Trim for a wooden serving tray: a hoop that makes the rim look like a cask's. It carries no load, but hands slide over it every day and it gets wiped with a damp cloth.

It lies in a recess round the rim. The recess's floor is at radius 227.9 and the wood's surface at 228.5. The recess is 26.6 mm high and keeps its full depth over 146.5°. Take its middle as the datum for angles and heights.

The rim has pilot holes for nails with 1.4 mm shanks. Six dome nails with 9.5 mm heads sit at mid-height, evenly spaced from −71° to +71°. Four pins with 4 mm heads sit at ±72.2°, 10.5 mm above and below the middle. Holes in the wood may be a few tenths out of place.

Two go on each tray, 40,000 a year.

Galvanised DX51D strip gives the look of a cask hoop and stands a damp cloth without a later coat. At 0.5 mm thick it lies 0.1 mm below the wood, so a hand passes over its edges. It is 26 mm wide, with 0.3 mm of play above and below.

At this volume a die pierces and parts it from slit coil. It is then rolled to the rim's curve with the burr inward, and its edges are brushed. The corners are rounded 1.5 mm.

All ten holes are 2.5 mm, which lets a 1.4 mm shank sit 0.55 mm off centre, enough for pilots that are slightly out. The 4 mm pin heads still cover them, even that far off. The corner holes leave 1.25 mm of metal to the long edge, 2.5 times the thickness.

CAD program (CadQuery, mm):

```python
"""Band. The origin is on the rim's axis, level with its underside: the recess's middle is 27.5 mm up, toward +X."""

import math
import cadquery as cq

RIM_R = 228.5
RIM_H = 55
NOTCH_ARC = 32
BAND_W, BAND_T, BAND_CORNER, BAND_SETBACK, BAND_Z = 26, 0.5, 1.5, 3, RIM_H / 2
RECESS_DEPTH = 0.6
BAND_R = RIM_R - RECESS_DEPTH
BAND_ARC = 180 - NOTCH_ARC - 2 * math.degrees(BAND_SETBACK / BAND_R)
NAIL_COUNT = 6
NAIL_INSET = 9
PIN_INSET = 4
PIN_SPACING = 21
BAND_HOLE_D = 2.5


def on_band(angle, z):
    """A place in the band's recess, facing out, so many degrees from the middle of the band."""
    x, y = math.cos(math.radians(angle)), math.sin(math.radians(angle))
    return cq.Plane(origin=(BAND_R * x, BAND_R * y, BAND_Z + z), xDir=(0, 0, -1), normal=(x, y, 0))


NAIL_ARC = BAND_ARC - 2 * math.degrees(NAIL_INSET / BAND_R)
PIN_ARC = BAND_ARC - 2 * math.degrees(PIN_INSET / BAND_R)
NAILS = [on_band(NAIL_ARC * (k / (NAIL_COUNT - 1) - 0.5), 0) for k in range(NAIL_COUNT)]
PINS = [on_band(end * PIN_ARC / 2, side * PIN_SPACING / 2) for end in (-1, 1) for side in (-1, 1)]

band = (
    cq.Workplane("XZ")
    .center(0, 0)
    .moveTo(BAND_R + BAND_T / 2, BAND_Z)
    .rect(BAND_T, BAND_W)
    .revolve(BAND_ARC, (0, 0), (0, 1))
    .rotate((0, 0, 0), (0, 0, 1), -BAND_ARC / 2)
    .edges("%LINE and (not |Z)")
    .fillet(BAND_CORNER)
)
for place in NAILS + PINS:
    band = band.cut(cq.Workplane(place).circle(BAND_HOLE_D / 2).extrude(2 * BAND_T, both=True))

result = band
```
